Under a bait boat's deck, a small solenoid pulls down a pin that sticks up through the deck. I need the part that hangs this solenoid there and also clamps the pin's rubber diaphragm watertight.

Datum: the deck's flat underside, on the pin's axis. The deck has a 23 mm hole there. The diaphragm's rim lies against the underside round that hole, 20 mm inside, 30 mm outside and 1.25 mm thick; press it to about 1 mm. Two 2.9 mm tapping screws come down through the deck, 21 mm to either side, and reach 8.5 mm below the datum.

The pin carries a collar, 15 mm across, that hangs 3.4 mm below the datum. Under it sits a return spring, 12.6 mm across and 10 mm long as fitted, which stands on the end of the solenoid's nose. This nose is M14 x 1, 8 mm long, with a nut 17 mm across flats and 3 mm high. The body is 25 mm across and weighs 0.13 kg with its plunger.

The pull starts at 9 N. The place is damp; 6,000 a year.

The stack sets the depth: 3.4 mm of collar, 10 of spring and 8 of nose put the solenoid's shoulder 21.4 mm below the deck. A cup of that depth holds it, with a 3 mm floor and a 14.2 mm hole for the nose. The nut goes on from inside. The cup is 25.4 mm wide at the floor, which leaves room round the nut's 19.6 mm corners for a thin socket.

The cup's rim, 2.4 mm wide, clamps the diaphragm. It stops 1 mm short of the deck, while two round pads at the screws touch it. The pads thus set the squeeze at 20 %, however hard the screws are driven.

Ears 12 mm wide carry the pads and two bosses with pilot holes 10 mm deep, longer than the screws' reach.

Glass-filled nylon is stiff enough to keep the rim flat between only two screws. Cup and bosses taper, so the part leaves a plain mould without slides.

The part in build123d (millimetres):

```python
"""Solenoid cradle."""

import math
from build123d import *

WALL = 3
RIG_SCREW_Y = 21
BOOT_SET = 1
SPRING_L = 10
RIG_COLLAR = 3.4
SOLENOID_NOSE_D = 14
SOLENOID_NOSE = 8
CRADLE_H = SOLENOID_NOSE + SPRING_L + RIG_COLLAR
PILOT = {2.2: 1.6, 2.9: 2.15, 4.2: 3.1}


def tan(a):
    return math.tan(math.radians(a))


def post(d, z0, z1, draft=1):
    """A drafted round boss from its root at z0 to its tip at z1, where it is d across."""
    return Solid.make_cone(d / 2 + abs(z1 - z0) * tan(draft), d / 2, abs(z1 - z0), Plane((0, 0, z0), z_dir=(0, 0, z1 - z0)))


def pin(d, z0, z1):
    return Solid.make_cylinder(d / 2, abs(z1 - z0), Plane((0, 0, min(z0, z1))))


def pilot(screw, mouth, floor):
    """A cored pilot hole for a tapping screw."""
    return post(PILOT[screw], mouth, floor, 0.55)


with BuildPart() as cradle:
    with BuildSketch(Plane.XY.offset(-BOOT_SET)):
        SlotOverall(2 * RIG_SCREW_Y + 9, 12, rotation=90)
    extrude(amount=-2.5)
    add(post(30, -BOOT_SET, -CRADLE_H, 1.5))
    add([post(25.4, 1, WALL - CRADLE_H, 1.5), pin(SOLENOID_NOSE_D + 0.2, -CRADLE_H - 1, 0)], mode=Mode.SUBTRACT)
    with GridLocations(1, 2 * RIG_SCREW_Y, 1, 2):
        add([pin(7.5, -BOOT_SET - 1, 0), post(6.5, -BOOT_SET - 1, -12)])
        add(pilot(2.9, 1, -10), mode=Mode.SUBTRACT)

result = cradle.part
```
